If the steering software fails, something solid has to stop the drive unit before its motor cables tear. Measure from the steering axis and from the top of the traction motor's flange, which turns with the unit. One of the flange's M8 screws, at radius 80 mm, can carry the moving half of the stop.

The fixed half is a plate 8 mm thick with its underside 13 mm above the flange. Its two radial end faces stand 99° either side of where that screw is when the wheel points straight ahead. Normal steering ends at 90°, and contact must come between 92° and 95°. The motor's body reaches radius 66, and the hole in the deck around it has radius 93. The steering motor can push with 250 N·m. 200 a year.

A plain sleeve under a longer flange screw does the job with no bracket and no setting. Its outside diameter sets the contact angle: 16 mm gives 99° - asin(8/80) = 93.3°, in the middle of the window. It also leaves 6 mm to the motor and 5 mm to the deck's hole.

At 28 mm tall it stands 7 mm above the plate, so the whole edge of the plate meets it. The push is 250 / 0.08 = 3.1 kN, about 17 mm above the flange: 53 N·m of tilt. An M8 screw tightened to some 16 kN holds down over 100 N·m on this footprint.

It is turned from S355 bar with an 8.5 mm bore for the screw and 0.5 mm chamfers on the outer edges, then zinc plated.

The model, in CadQuery:

```python
"""Stop sleeve. The origin is on the screw's axis, 80 mm from the steering axis, at the top of the flange; z points up."""

import cadquery as cq

STOP_SLEEVE_H = 28

result = (
    cq.Workplane("XY")
    .circle(16 / 2)
    .extrude(STOP_SLEEVE_H)
    .faces("<Z or >Z")
    .edges()
    .chamfer(0.5)
    .faces(">Z")
    .workplane()
    .hole(8.5)
)
```
